Last gear of a walking toy's drive, and one half of its overload clutch.

Measure x along the shaft from the gear's spring side. The gear turns free on a 6 mm hub. A coil spring, 7.6 mm outside, presses on the face at x 0 with 8.2 N. On the other side a toothed dog is fixed to the shaft: a flange 14.6 mm across whose near face is at x 2.1, with twelve 45° face teeth, 0.8 mm high, between radii 5 and 7 mm. When a child blocks a leg, the gear must climb those teeth, move 0.7 mm toward the spring and ratchet, at 0.1 N m at most.

A 10-tooth pinion, module 0.5, 20°, +0.3 shift, drives it 4:1 at 12.5 mm centres. The pinion's teeth run from x -1.5 to 2.7. The shaft turns at 59 rpm in grease. 200,000 a year.

The dog's flange reaches to x 2.1, inside the width I want for the teeth. So the gear is a dish: a 1.2 mm web carries the bore and the clutch teeth, and a 2.7 mm rim stands round the flange. The pocket is 16 mm across, which clears the 14.6 mm flange.

Forty teeth with -0.3 shift suit the pinion at 12.5 mm centres. At 0.1 N m they carry 0.1 / 0.010 = 10 N over the full 2.7 mm. When the gear moves 0.7 mm toward the spring, it stays within the pinion's length, so it never leaves mesh while it ratchets.

The twelve face teeth repeat the dog's 45° flanks and taper toward the centre, so both rows seat on their flanks. The bore is 6.1 mm, free on the hub.

It is moulded in acetal, like the dog. Acetal wears faster on itself than on another plastic, but these teeth are greased and slide only when a leg is blocked. One mould half forms the gear teeth, pocket and clutch teeth together.

The part in CadQuery (millimetres):

```python
"""Output gear. Runs free on the dog's hub, and drives it through the face teeth in its pocket.
z here is the brief's x: along the shaft, from the spring side."""

import math
import cadquery as cq

FIT = 0.1  # on the diameter, between the bore and the hub
MODULE, SHIFT, BACKLASH, PRESSURE = 0.5, 0.3, 0.1, 20
WHEEL_ADDENDUM = 0.8
DEDENDUM = 1.35
OUTPUT_Z = 40
OUTPUT_W = 2.7
OUTPUT_WEB = 1.2
DOG_HUB_D = 6
DOG_RING = (5, 7)
DOG_TEETH = 12
DOG_TOOTH = 0.8
DOG_LIFT = 0.7


def tan(degrees):
    return math.tan(math.radians(degrees))


def polar(radius, degrees):
    return radius * math.cos(math.radians(degrees)), radius * math.sin(math.radians(degrees))


def gear_outline(teeth, shift, addendum):
    """Involute teeth, the first one on +x."""
    pitch = MODULE * teeth / 2
    base, root, tip = pitch * math.cos(math.radians(PRESSURE)), pitch - MODULE * (DEDENDUM - shift), pitch + MODULE * addendum
    low = max(root, base)
    flank = [(r, half_tooth(teeth, shift, r)) for r in (low, 0.6 * low + 0.4 * tip, tip)]
    half = flank[0][1]
    outline = cq.Workplane("XY").moveTo(*polar(low, -half))
    for k in range(teeth):
        a, b = 360 * k / teeth, 360 * (k + 1) / teeth
        up, down = ([polar(r, a + way * angle) for r, angle in flank] for way in (-1, 1))
        outline = (
            outline.threePointArc(up[1], up[2])
            .lineTo(*down[2])
            .threePointArc(down[1], down[0])
            .lineTo(*polar(root, a + half))
            .lineTo(*polar(root, b - half))
        )
        if k < teeth - 1:
            outline = outline.lineTo(*polar(low, b - half))
    return outline.close()


def half_tooth(teeth, shift, radius):
    """Half the angle that a tooth takes at a radius."""
    pitch, angle = MODULE * teeth / 2, math.radians(PRESSURE)
    there = math.acos(min(pitch * math.cos(angle) / radius, 1))
    thick = MODULE * (math.pi / 2 + 2 * shift * math.tan(angle)) - BACKLASH / 2
    return math.degrees(thick / (2 * pitch) + math.tan(angle) - angle - math.tan(there) + there)


def dog_tooth(root):
    """A face tooth of the clutch; two rows of them seat on their flanks."""
    level = root + DOG_TOOTH - DOG_LIFT / 2
    sections = []
    for radius in DOG_RING:
        widths = [(z, radius * tan(90 / DOG_TEETH) + level - z - 0.01) for z in (root - 0.1, root + DOG_TOOTH)]
        points = [cq.Vector(radius, way * w, z) for way, order in ((1, widths), (-1, widths[::-1])) for z, w in order]
        sections.append(cq.Wire.makePolygon(points, close=True))
    return cq.Workplane(obj=cq.Solid.makeLoft(sections, True))


bore_r = (DOG_HUB_D + FIT) / 2
pocket_r = DOG_RING[1] + 1

# The bore, its chamfered mouth and the drafted pocket
opening = (
    cq.Workplane("XZ")
    .polyline([
        (0, 0),
        (bore_r, 0),
        (bore_r, OUTPUT_WEB - 0.3),
        (bore_r + 0.3, OUTPUT_WEB),
        (pocket_r, OUTPUT_WEB),
        (pocket_r + (OUTPUT_W - OUTPUT_WEB) * tan(2), OUTPUT_W),
        (0, OUTPUT_W),
    ])
    .close()
    .revolve(360, (0, 0, 0), (0, 1, 0))
)

gear = gear_outline(OUTPUT_Z, -SHIFT, WHEEL_ADDENDUM).extrude(OUTPUT_W).cut(opening)

tooth = dog_tooth(OUTPUT_WEB)
for k in range(DOG_TEETH):
    gear = gear.union(tooth.rotate((0, 0, 0), (0, 0, 1), 360 * k / DOG_TEETH))

result = gear
```
